The floor of a mobile fogging cabinet carries a 16 litre tank and holds the outer panels. Datum: the cabinet's middle (front is -y), and the top of the frame's tubes.

- Frame: M6 bolts at x = ±192, y = -154, -50 and 90.
- Skirt: inner faces 246.6 and 286.6 mm from the middle at the datum, 1 mm further out 57 mm up. M4 screws through its ends at x = ±172, height 41.
- Hood above the skirt: inner faces at 248.1 and 288.1 mm, R30 corners, inner flanges across the sides from y = ±250. M4 screws through its sides at y = 0 and ±230, height 65.
- Bulkhead: M4 screws from above at x = 0 and ±150, y = -28.
- An M25 cable gland at (0, -120); a 38 mm drain boss passes at (0, 156).
- Peroxide splashes. 100 a year.

Floor and panel supports can be one sheet: 2.28 mm 5052, laser cut and folded up on all four sides. It resists peroxide without paint.

The rims are 75 mm high, because the highest screws sit at 65. They lean out by 1 degree, like the skirt, and stay 0.3 mm inside it. The side rims end at y = ±242, short of the hood's flanges, and the end rims at x = ±215, before its round corners. The four corners are left open, so nothing needs welding and the press brake can reach every fold.

In sheet this thin an M4 thread would have only three turns. All 13 M4 points are therefore 5.4 mm holes for clinch nuts.

The frame bolts have 7 mm holes, and the gland 25.3 mm. The drain's hole is 42 mm, which leaves 2 mm round the boss, so the tank can settle without bearing on the sheet's edge.

The part in build123d (millimetres):

```python
"""Cabinet floor. The brief's datum lies at (0, 50, 470.7) here; the axes point the same way."""

import math
from build123d import *

def grid(x, y, at=(0, 0)):
    """The places x and y to each side of a middle."""
    return [(at[0] + u, at[1] + v) for v in sorted({-y, y}) for u in sorted({-x, x})]


CLINCH_HOLE = 5.4
GAUGE = 2.28
TUBE_D = 25.4
LEG_X = 192
HOOP_Z = 458
FRAME_BOLTS = [p for y in (-104, 0, 140) for p in grid(LEG_X, 0, (0, y))]
CABINET = CABINET_W, CABINET_L, CABINET_R = 500, 580, 30
CABINET_Y = 50
SEAM = 252
FLOOR_Z = HOOP_Z + TUBE_D / 2
FLOOR_TOP, FLOOR_RIM = FLOOR_Z + GAUGE, [(2.4, 546), (3.7, FLOOR_Z)]
FLOOR_LOOM = (0, -70)
FLOOR_GLAND_D = 25
APRON_SCREW_Z = 512
APRON_SCREWS = grid(172, 0)
STRIP_SCREW_Z = 536
STRIP_SCREWS = [(-230, 0), (0, 0), (230, 0)]
FOG_Y = 140
TANK = (400, 200, 25)
SUMP_AT = (0, 66)
SUMP_HOLE = 42
BULKHEAD_Y = FOG_Y - TANK[1] / 2
BULKHEAD_FEET = [(x, BULKHEAD_Y - 18) for x in (-150, 0, 150)]
CUT = Mode.SUBTRACT
X, Y, Z = Vector(1, 0, 0), Vector(0, 1, 0), Vector(0, 0, 1)
MIDDLE = [(0, 0)]


def wall_plane(plan, profile, z, side, wall=0.0, y=0.0):
    """The plane of a shell's flat side at height z, looking out; with wall, that of its inner face."""
    (i0, z0, *_), (i1, z1, *_) = next((a, b) for a, b in zip(profile, profile[1:]) if min(a[1], b[1]) <= z <= max(a[1], b[1]))
    lean = (i1 - i0) / (z1 - z0)
    out = (side + Z * lean).normalized()
    return Plane(side * (plan[abs(side.Y) > 0.5] / 2 - i0 - lean * (z - z0)) + Vector(0, y, z) - out * wall, Z.cross(side), out)


FOG = Plane((0, FOG_Y, 0))
FLOOR_ENDS = [wall_plane(CABINET, FLOOR_RIM, APRON_SCREW_Z, side, y=CABINET_Y) for side in (-Y, Y)]
FLOOR_SIDES = [wall_plane(CABINET, FLOOR_RIM, STRIP_SCREW_Z, side, y=CABINET_Y) for side in (-X, X)]


def outline(points):
    """A face through corners (u, v) or (u, v, radius)."""
    with BuildSketch() as sketch:
        with BuildLine():
            Polyline(*[p[:2] for p in points], close=True)
        make_face()
        for p in points:
            if len(p) > 2:
                fillet(sketch.vertices().sort_by_distance((*p[:2], 0))[0], p[2])
    return sketch.face()


def beside(points, t):
    """The line t to the left of a line of corners, with radii about the same centres."""
    ways = [(Vector(b[:2]) - Vector(a[:2])).normalized() for a, b in zip(points, points[1:])]
    line = []
    for p, a, b in zip(points, [ways[0], *ways], [*ways, ways[-1]]):
        q = Vector(p[:2]) + Z.cross(a + b) * (t / (1 + a.dot(b)))
        line.append((q.X, q.Y, *[r - t * math.copysign(1, a.cross(b).Z) for r in p[2:]]))
    return line


def prism(points, z0, z1, plane=Plane.XY, mode=Mode.ADD):
    extrude(plane.offset(z0) * outline(points), z1 - z0, dir=plane.z_dir, mode=mode)


def fold(points, t, z0, z1, plane=Plane.XY):
    """Bent sheet: the metal lies to the left of the line."""
    prism([*points, *beside(points, t)[::-1]], z0, z1, plane)


def boss(d, z0, z1, at=MIDDLE, plane=Plane.XY, mode=Mode.ADD):
    with BuildSketch(plane.offset(z0)) as sketch:
        with Locations(*at):
            Circle(d / 2)
    extrude(sketch.sketch, z1 - z0, dir=plane.z_dir, mode=mode)


def holes(d, z0, z1, at=MIDDLE, plane=Plane.XY):
    boss(d, z0, z1, at, plane, CUT)


(top_in, top), (foot_in, foot) = FLOOR_RIM
rim = lambda half, mid: [(mid - half + top_in, top), (mid - half + foot_in, foot, 2 * GAUGE), (mid + half - foot_in, foot, 2 * GAUGE), (mid + half - top_in, top)]
with BuildPart() as floor:
    fold(rim(CABINET_W / 2, 0), GAUGE, -CABINET_Y - SEAM + 10, -CABINET_Y + SEAM - 10, Plane.XZ)
    fold(rim(CABINET_L / 2, CABINET_Y), GAUGE, -215, 215, Plane.YZ)
    for planes, at in ((FLOOR_ENDS, APRON_SCREWS), (FLOOR_SIDES, STRIP_SCREWS)):
        for plane in planes:
            holes(CLINCH_HOLE, -GAUGE - 1, 1, at, plane)
    holes(7, FLOOR_Z, FLOOR_TOP, FRAME_BOLTS)
    holes(CLINCH_HOLE, FLOOR_Z, FLOOR_TOP, BULKHEAD_FEET)
    holes(FLOOR_GLAND_D + 0.3, FLOOR_Z, FLOOR_TOP, [FLOOR_LOOM])
    holes(SUMP_HOLE, FLOOR_Z, FLOOR_TOP, [SUMP_AT], FOG)

result = floor.part
```
